Each of two folding antennas on a drone hinges in a clamp on a leg. Datum: the leg tube's axis, with x along the tube toward the foot and z toward the antenna.

- The tube is 5 mm carbon. A separate cap closes the clamp from below with two 2.2 mm tapping screws at x = 0, y = ±5, whose tips reach z = 6.3.
- The antenna's tongue is 6 mm thick and pivots on an M3 x 20 bolt with a nut, at z = 14. An O-ring stands 0.45 mm proud on each side of the tongue and needs 0.2 mm of squeeze to hold the antenna by friction.
- Upright, the tongue's heel rests on a flat 5.3 mm below the pivot. It folds 88 degrees toward +x, and the antenna's body starts 8 mm from the pivot.
- Load: a 5 N knock at the tip, 164 mm from the pivot.
- Rain and sun; 300 a year.

The friction rings set the slot. A gap of 6.5 mm leaves 0.25 mm beside the tongue and squeezes each ring by 0.2 mm. With 15 mm of overall width, each cheek is 4.25 mm thick, and the bolt has 5 mm left for its nut.

The slot's floor is the upright stop. A 5 N knock makes 0.82 N m there. The heel's corner bears 4.94 mm from the pivot along x, and on that lever the knock lifts the bolt with about 166 N. Over two cheeks it is 166 / (2 x 3 x 4.25) = 6.5 MPa.

That pull runs up the cheeks, so I print the clamp in ASA standing on its end. The layers then lie along the cheeks, and the load doesn't try to part them.

On the folding side the top is rounded to 7 mm about the pivot, so the antenna's body, 8 mm out, swings past. The half bore starts 0.2 mm short of the tube's centre, which lets the screws close the clamp on the tube.

The part in build123d (millimetres):

```python
"""Antenna clamp."""

from typing import NamedTuple
from build123d import *

PITCH = {2: 0.4, 2.5: 0.45, 3: 0.5, 4: 0.7}
CLEAR = {2: 2.2, 2.5: 2.7, 3: 3.2}
TAPPING_PILOT = 1.7
TUBE_D = 5
CLAMP_L = 14
CLAMP_W = 15
CLAMP_SPLIT = 0.2
CLAMP_SCREW_Y = 5
ANTENNA_PIVOT = 14
TONGUE_R = 5.3
TONGUE_T = 6
TONGUE_PLAY = 0.25
UP = (Align.CENTER, Align.CENTER, Align.MIN)


class Bore(NamedTuple):
    """A hole from a point on a face: drilled, reamed, tapped through, tapped blind, or flat-bottomed; lead is the chamfer at its mouth."""
    at: tuple
    along: tuple
    d: float
    depth: float
    kind: str = "drill"
    lead: float = 0


def facing(point, direction):
    """A place whose z points along the direction."""
    return Plane(point, z_dir=direction).location


def cut_bores(bores):
    for b in bores:
        with Locations(facing(b.at, b.along)):
            Cylinder(b.d / 2, b.depth, align=UP, mode=Mode.SUBTRACT)
            if b.kind == "blind tap":
                Cylinder((b.d - PITCH[b.d]) / 2, b.depth + 3 * PITCH[b.d], align=UP, mode=Mode.SUBTRACT)
            if b.lead:
                Cone(b.d / 2 + b.lead, b.d / 2, b.lead, align=UP, mode=Mode.SUBTRACT)


def outline(points, plane=Plane.XZ):
    """A closed sketch; a third number makes the way to that point an arc of that radius."""
    with BuildSketch(plane) as sketch:
        with BuildLine():
            for a, b in zip(points, [*points[1:], points[0]]):
                RadiusArc(a[:2], b[:2], b[2]) if len(b) > 2 else Line(a[:2], b[:2])
        make_face()
    return sketch.sketch


ANTENNA_GAP = TONGUE_T + 2 * TONGUE_PLAY

with BuildPart() as clamp:
    extrude(outline([(-CLAMP_L / 2, CLAMP_SPLIT), (CLAMP_L / 2, CLAMP_SPLIT), (CLAMP_L / 2, ANTENNA_PIVOT), (0, ANTENNA_PIVOT + CLAMP_L / 2, -CLAMP_L / 2),
                     (2 - CLAMP_L / 2, ANTENNA_PIVOT + CLAMP_L / 2), (-CLAMP_L / 2, ANTENNA_PIVOT + CLAMP_L / 2 - 2)]), CLAMP_W / 2, both=True)
    with Locations((0, 0, ANTENNA_PIVOT - TONGUE_R - 0.03)):
        Box(CLAMP_L, ANTENNA_GAP, CLAMP_L, align=UP, mode=Mode.SUBTRACT)
    cut_bores([Bore((-CLAMP_L / 2, 0, 0), (1, 0, 0), TUBE_D, CLAMP_L), Bore((0, -CLAMP_W / 2, ANTENNA_PIVOT), (0, 1, 0), CLEAR[3], CLAMP_W),
               *[Bore((0, s * CLAMP_SCREW_Y, 0), (0, 0, 1), TAPPING_PILOT, 8) for s in (1, -1)]])

result = clamp.part
```
